Design the wheel that drives the hollow reducer of a positioner table.

- Pinion: 21 teeth, module 2, 20° pressure angle, 20 mm wide, hardened, at 110 mm centres
- Reducer input: a 66 mm pilot standing 10 mm proud of a flat seat, with six M5 threads on an 84 mm circle; a cable tube passes through the middle
- Chamber: 186 mm bore, 21 mm deep from the seat, filled with grease
- Torque at the wheel: 83 N m peak, reversing; speed about 306 rpm
- Little backlash, since the table positions a weld seam
- 40 a year

Centres of 110 mm at module 2 mean 110 teeth in all, so the wheel has 89. Its tip diameter is 182 mm, which leaves 2 mm all round in the chamber.

The peak force on the teeth is 83 N m / 0.089 m = 0.93 kN. At 18 mm width and a form factor of about 0.45 that bends them with some 58 MPa, which is little. Wear and accuracy decide the material: 16MnCr5, turned, hobbed, carburised and ground, to run against a hardened pinion. The wheel is 2 mm narrower than the pinion.

It is a plain disc that slides over the 66 mm pilot. Six 5.5 mm holes take M5 screws. A recess 96 mm across and 6 mm deep sinks their heads below the face, and the web under them is 12 mm thick, so the 10 mm pilot ends inside it.

The model, in build123d:

```python
"""Table centre gear."""

import math
from collections import namedtuple
from build123d import *

CLEAR = {3: 3.4, 4: 4.5, 5: 5.5, 6: 6.6, 8: 9, 10: 11, 12: 13.5, 16: 18, 20: 22}
LEAD_IN = 0.5
Bolts = namedtuple("Bolts", "m pcd count start", defaults=[0])
Spur = namedtuple("Spur", "module teeth width")
Reducer = namedtuple("Reducer", "d case_h spigot spigot_h case_bolts length carrier pilot out_bolts bore tube tube_h gear_z gear_pilot gear_bolts motor_z outlet")
REDUCER_L = Reducer(246, 42, 200, 8, Bolts(10, 222, 8, 22.5), 45, 186, 90, Bolts(12, 140, 6), 48, 55, 60, 28, 66, Bolts(5, 84, 6), 72, 90)
TABLE_WHEEL = Spur(2, 89, 18)
BACKLASH = 0.06  # a module
WAYS = {"+X": (1, 0, 0), "-X": (-1, 0, 0), "+Y": (0, 1, 0), "-Y": (0, -1, 0), "+Z": (0, 0, 1), "-Z": (0, 0, -1)}


def at(way, level, point=(0, 0)):
    """A place on a face that looks along way; point holds the two other coordinates in the order x, y, z."""
    origin = list(point)
    origin.insert("XYZ".index(way[1]), level)
    return Location(Plane(tuple(origin), x_dir=(0, 1, 0) if way[1] == "X" else (1, 0, 0), z_dir=WAYS[way]))


def on(way, level, points):
    return [at(way, level, point) for point in points]


def polar(radius, angle, centre=(0, 0)):
    return (centre[0] + radius * math.cos(math.radians(angle)), centre[1] + radius * math.sin(math.radians(angle)))


def circle(bolts, centre=(0, 0), turn=0):
    return [polar(bolts.pcd / 2, bolts.start + turn + 360 * k / bolts.count, centre) for k in range(bolts.count)]


def spun(outline):
    """The solid of an outline of (radius, z) about z."""
    return Solid.revolve(Face(Wire.make_polygon([(r, 0, z) for r, z in outline])), 360, Axis.Z)


def broken(outline, size=LEAD_IN):
    """A turned outline, counter-clockwise, with a lead-in on every square outside corner."""
    result = []
    for before, here, after in zip(outline[-1:] + outline[:-1], outline, outline[1:] + outline[:1]):
        a, b = Vector(here) - Vector(before), Vector(after) - Vector(here)
        if here[0] > 0 and a.normalized().cross(b.normalized()).Z > 0.99 and min(a.length, b.length) > 2 * size:
            result += [tuple(Vector(here) - a.normalized() * size)[:2], tuple(Vector(here) + b.normalized() * size)[:2]]
        else:
            result.append(here)
    return result


def revolved(outline, places=(Location(),), mode=Mode.ADD):
    add([place * spun(outline) for place in places], mode=mode)


def tube_outline(bore, outside, z0, z1):
    return [(bore / 2, z0), (outside / 2, z0), (outside / 2, z1), (bore / 2, z1)]


def drilled(places, d, depth):
    revolved(tube_outline(0, d, -depth, 0), places, Mode.SUBTRACT)


def pierced(points, d, thickness):
    drilled(on("+Z", thickness, points), d, thickness)


def flank(module, teeth, radius, backlash=BACKLASH):
    """Half the angle, in degrees, that an involute tooth of 20 degrees spans at a radius."""
    pitch, alpha = module * teeth / 2, math.radians(20)
    roll = math.acos(min(1, pitch * math.cos(alpha) / radius))
    return math.degrees((math.pi / 2 - backlash) / teeth + math.tan(alpha) - alpha - math.tan(roll) + roll)


def toothed(gear):
    """The face of a spur gear, with a tooth on +x."""
    pitch = gear.module * gear.teeth / 2
    root, tip = pitch - 1.25 * gear.module, pitch + gear.module
    radii = (max(root, pitch * math.cos(math.radians(20))), pitch, tip)
    edges, step, foot = [], 360 / gear.teeth, flank(gear.module, gear.teeth, radii[0])
    for angle in (k * step for k in range(gear.teeth)):
        rising, falling = ([polar(r, angle + side * flank(gear.module, gear.teeth, r)) for r in radii] for side in (-1, 1))
        edges += [Edge.make_three_point_arc(*rising), Edge.make_three_point_arc(rising[2], polar(tip, angle), falling[2]), Edge.make_three_point_arc(*falling),
                  Edge.make_line(polar(root, angle + foot), polar(root, angle + step - foot))]
        if radii[0] > root:
            edges += [Edge.make_line(polar(root, angle - foot), rising[0]), Edge.make_line(falling[0], polar(root, angle + foot))]
    return Face(Wire(edges))


def geared(blank, gear):
    """A turned blank with teeth on its largest diameter."""
    tip, rim = max(r for r, _ in blank), gear.module * (gear.teeth / 2 - 1.25) - 0.2
    z = min(z for r, z in blank if r == tip)
    revolved([(min(r, rim), z) for r, z in broken(blank) if r < tip])
    extrude(Pos(0, 0, z) * Face(toothed(gear).outer_wire(), [Wire.make_circle(rim - 1)]), gear.width, dir=(0, 0, 1))


def centre_gear_outline(gear, reducer):
    """A disc with a recess for its screws' heads."""
    bore, tip, recess, web = reducer.gear_pilot / 2, gear.module * (gear.teeth / 2 + 1), reducer.gear_bolts.pcd / 2 + 6, gear.width - reducer.gear_bolts.m - 1
    return [(bore, 0), (tip, 0), (tip, gear.width), (recess, gear.width), (recess, web), (bore, web)]


gear = TABLE_WHEEL
reducer = REDUCER_L

with BuildPart() as part:
    geared(centre_gear_outline(gear, reducer), gear)
    pierced(circle(reducer.gear_bolts), CLEAR[reducer.gear_bolts.m], gear.width)

result = part.part
```
